- Twenty a year are needed, four to a crawler.
- Job: hold the screw that pushes a track's idler axle forward to tension the chains. One block sits on the inner face of each side plate.
- Datum: the axle's nominal centre and the plate's inner face.
- Screw: M10 × 240, parallel to the plate, at axle height, 14.3 mm from the plate. Its tip bears 35 mm behind the axle's centre; its head is at the rear, with a 5 mm lock nut ahead of the head.
- Travel: the axle moves 22 mm back and 30 mm forward.
- Room: the wheel's toothed rim, 29.5 mm from the plate, comes back to 214 mm behind the datum. For full travel, the block must end by 240 mm.
- Load: 3,950 N along the screw.
- Mud and water.

The wheel's rim leaves only 29.5 mm beside the plate, so I keep the block behind it. From there to the lock nut at full travel, the room along the screw is 26 mm. A block 20 mm long fits, from 218 to 238 mm behind the axle, and gives the M10 thread two diameters of engagement. Over that thread 3,950 N is about 6 MPa (π × 10 × 20 = 628 mm²).

The screw must lie 14.3 mm off the plate. A 28.575 mm square bar puts its own centre there, so the hole is simply central, with 9.3 mm of steel on each side. That makes the block a sawn length of S355 bar with one tapped hole. It is welded to the side plate and zinc plated with it. The flat rear face seats the lock nut.

The model, in OpenSCAD:

```openscad
// Jack block.
//
// The origin lies on the plate's inner face at axle height, 228 mm behind the axle's nominal centre, in the middle of the block's length.
// X points forward along the screw, and Z towards the plate.

$fn = 96;

PLATE = 9.53;
OUTSIDE_U = 95;
INSIDE_U = OUTSIDE_U - PLATE;
JACK_BAR = 28.575;
JACK_BLOCK = 20;
JACK_M = 10;
JACK_U = INSIDE_U - JACK_BAR / 2;

module holes(d, places) {
    for (p = places)
        translate(p) circle(d = d);
}

rotate([90, 0, 90])
    linear_extrude(JACK_BLOCK, center = true)
        difference() {
            translate([-JACK_BAR / 2, -JACK_BAR]) square(JACK_BAR);
            holes(JACK_M, [[0, JACK_U - INSIDE_U]]);
        }
```
